- Carries the two sprockets of one track and takes torque from a hollow reducer around it. 24 a year.
- Datum: middle of the shaft; both sides are alike unless stated.
- Ball bearings, 30 mm bore, from 63 to 79 mm.
- Seal sleeves, 28 mm bore, from 79 to 98 mm; water must not pass beneath them. O-ring available: 25 x 1.5 mm.
- Sprocket hubs, 25 mm bore, from 98 to 138 mm, with keys 8 x 7 x 36. An M8 screw and washer at each end must clamp hub, sleeve and bearing.
- Reducer, one side only: 35 mm bore, square-ended key 10 x 8 x 25 centred at 44.5 mm.
- The motor's hollow shaft turns around it, 36 mm bore.
- Both sprockets must have their teeth in line.
- Peak 250 N m from the reducer, half to each hub; 0.83 kN radially at 111 mm on each side; 50 rpm.
- The ends stand in sea water.

The ends are wet and the middle is dry, so one bar of 316 serves throughout. It is turned from each end.

The middle is 35 mm, to fit the reducer and clear the motor's shaft by 0.5 mm. From there the diameter only steps down: 30 mm for the bearings, 28 for the sleeves, 25 for the hubs. Everything goes on from its own end. Each seat ends just short of its part, and the shaft ends 0.3 mm inside the hub, so the end screw clamps the stack against the 35 mm shoulder. An O-ring groove under each sleeve closes the path along the shaft.

The hub's keyway leaves about 21 mm of the 25. With the M8 thread in it, 125 N m gives about 70 MPa of shear; 316 yields in shear near 118. At the reducer's keyway the full 250 N m gives 47 MPa across 30 mm.

All three keyways are milled in one line, which sets the sprockets' teeth in line.

The model, in build123d:

```python
"""Drive shaft."""

from collections import namedtuple
from functools import cache
from build123d import *

AXLE_D = 25
CAP_FACE = 63
BEARING_B = 16
TRACK_D = 35
SLEEVE_BORE = 28
SHAFT_GROOVE = (25.7, 90, 92)
HUB_SEAT = 98
SHAFT_END = 137.7
HUB_KEY = (8, 7, 36, 117.5, 8.5)
REDUCER_KEY = (10, 8, 25, 44.5, 12.5)
UP = (0, 0, 1)
DOWN = (0, 0, -1)
RIGHT = (1, 0, 0)
COARSE = {3: 0.5, 4: 0.7, 5: 0.8, 6: 1, 8: 1.25, 10: 1.5}
Bore = namedtuple("Bore", "at along d depth through thread sink cone reamed", defaults=(None, None, None, False))


def tapped(points, along, d, depth, through=False, pitch=None, sink=None):
    """Tapped holes; blind ones are drilled three pitches deeper than their thread."""
    pitch = pitch or COARSE[d]
    return tuple(Bore(tuple(p), along, round(d - pitch + 0.01, 1), depth if through else depth + 3 * pitch, through, (d, pitch, depth), sink) for p in points)


def drill(holes):
    """Cuts the holes into the part that is being built."""
    tools = []
    for hole in holes:
        mouth = Plane(hole.at, z_dir=hole.along)
        tool = Solid.make_cylinder(hole.d / 2, hole.depth, mouth)
        if not hole.through:
            tool += Solid.make_cone(hole.d / 2, 0, 0.3 * hole.d, mouth.offset(hole.depth))
        for wider in filter(None, (hole.thread, hole.sink)):
            tool += Solid.make_cylinder(wider[0] / 2, wider[-1], mouth)
        if hole.cone:
            tool += Solid.make_cone(hole.cone / 2, hole.d / 2, (hole.cone - hole.d) / 2, mouth)
        tools.append(tool)
    if tools:
        add(tools, mode=Mode.SUBTRACT)


def turned_outline(outside, inside=(), lead=0.5):
    """The half section (r, z) of steps (d, from, to), with a lead-in chamfer on each outer corner."""
    inside = inside or ((0, outside[0][1], outside[-1][2]),)
    sharp = [Vector(d / 2, z) for d, *ends in outside for z in ends] + [Vector(d / 2, z) for d, *ends in inside for z in ends][::-1]
    points = []
    for before, here, after in zip(sharp[-1:] + sharp, sharp, sharp[1:] + sharp[:1]):
        a, b = here - before, after - here
        if here.X and a.cross(b).Z > 0:
            points += [here - a.normalized() * lead, here + b.normalized() * lead]
        else:
            points.append(here)
    return [(p.X, p.Y) for p in points]


def half_section(points):
    with BuildSketch(Plane.XZ) as section:
        with BuildLine():
            Polyline(*points, close=True)
        make_face()
    return section.sketch


def turned(outside, inside=(), lead=0.5):
    return half_section(turned_outline(outside, inside, lead))


def ring_section(bore, d, z0, z1):
    return half_section([(bore / 2, z0), (d / 2, z0), (d / 2, z1), (bore / 2, z1)])


BEARING_TO = CAP_FACE + BEARING_B
SHAFT_SEATS = ((30.01, CAP_FACE, BEARING_TO - 0.3), (SLEEVE_BORE - 0.03, BEARING_TO - 0.3, HUB_SEAT - 0.5), (AXLE_D - 0.03, HUB_SEAT - 0.5, SHAFT_END))  # of bearing, sleeve and hub
DRIVE_SHAFT = (*[(d, -b, -a) for d, a, b in SHAFT_SEATS[::-1]], (35, -CAP_FACE, CAP_FACE), *SHAFT_SEATS)
DRIVE_SHAFT_HOLES = tapped([(0, 0, SHAFT_END)], DOWN, 8, 19) + tapped([(0, 0, -SHAFT_END)], UP, 8, 19)
KEYWAYS = [(width, length + width * square, side * middle, floor) for side, square, (width, _, length, middle, floor) in ((-1, False, HUB_KEY), (1, True, REDUCER_KEY), (1, False, HUB_KEY))]


@cache
def make_drive_shaft():
    with BuildPart() as shaft:
        revolve(turned(DRIVE_SHAFT), Axis.Z)
        for side in (-1, 1):
            revolve(ring_section(SHAFT_GROOVE[0], TRACK_D, *(side * z for z in SHAFT_GROOVE[1:])), Axis.Z, mode=Mode.SUBTRACT)
        for width, length, middle, floor in KEYWAYS:
            with BuildSketch(Plane((floor, 0, middle), x_dir=UP, z_dir=RIGHT)):
                SlotOverall(length, width)
            extrude(amount=width, mode=Mode.SUBTRACT)
        drill(DRIVE_SHAFT_HOLES)
    return shaft.part


result = make_drive_shaft()
```
